If a limit switch fails, a tilting welding table must still come to rest against steel. A fixed pin does the catching; design the piece on the moving plate that hits it, one for each end of travel.

- Pin: 40 mm diameter, parallel to the tilt axis and 285 mm from it. Its end stands 4 mm off the moving plate's face.
- The moving plate is 12 mm mild steel.
- Force: 18 kN from the stalled drive, along the path of travel.
- A fixed edge passes 22 mm from the plate's face, so nothing may stand that high.
- Rarely struck, but it must not shift.
- 80 a year.

Height is the first thing to settle. The pin starts 4 mm off the plate and a fixed edge passes at 22, so a 15 mm block overlaps the pin by 11 mm and clears the edge by 7.

A flat face would meet the round pin on a line. I cut a hollow of 22 mm radius, 8 mm deep, so the 20 mm radius pin beds into it and can't slide off sideways. The block is 56 mm wide and 40 long, with 32 mm of steel behind the hollow and 3 mm corner radii.

It is laser-cut S235 and welded to the plate. The weld has both 40 mm sides and the 56 mm back to carry 18 kN in shear, and no screw can work loose. The same piece, turned round, serves both ends.

CAD program (build123d, mm):

```python
"""Stop dog. The pin lies in its hollow when it stands at the origin."""

import math
from types import SimpleNamespace as Sizes
from build123d import *

def sin(angle):
    return math.sin(math.radians(angle))


def cos(angle):
    return math.cos(math.radians(angle))


def bolt_circle(diameter, count, start=0, centre=(0, 0)):
    return [(centre[0] + diameter / 2 * cos(start + 360 * k / count), centre[1] + diameter / 2 * sin(start + 360 * k / count)) for k in range(count)]


STOP = Sizes(u=285, d=40, end=264, flange=90, t=10, holes=bolt_circle(68, 4, 45))  # a pin through the sector side plate, which takes the stalled drive's 18 kN
DOG = Sizes(w=56, length=40, t=15, hollow=22, deep=8)  # one for each end of the tilt, on the sector plate


def holes(places, d):
    """Round holes in the open sketch."""
    with Locations(*places):
        Circle(d / 2, mode=Mode.SUBTRACT)


with BuildPart() as dog:
    with BuildSketch():
        with Locations((0, STOP.d / 2 - DOG.deep)):
            RectangleRounded(DOG.w, DOG.length, 3, align=(Align.CENTER, Align.MIN))
        holes([(0, STOP.d / 2 - DOG.hollow)], 2 * DOG.hollow)
    extrude(amount=DOG.t)

result = dog.part
```
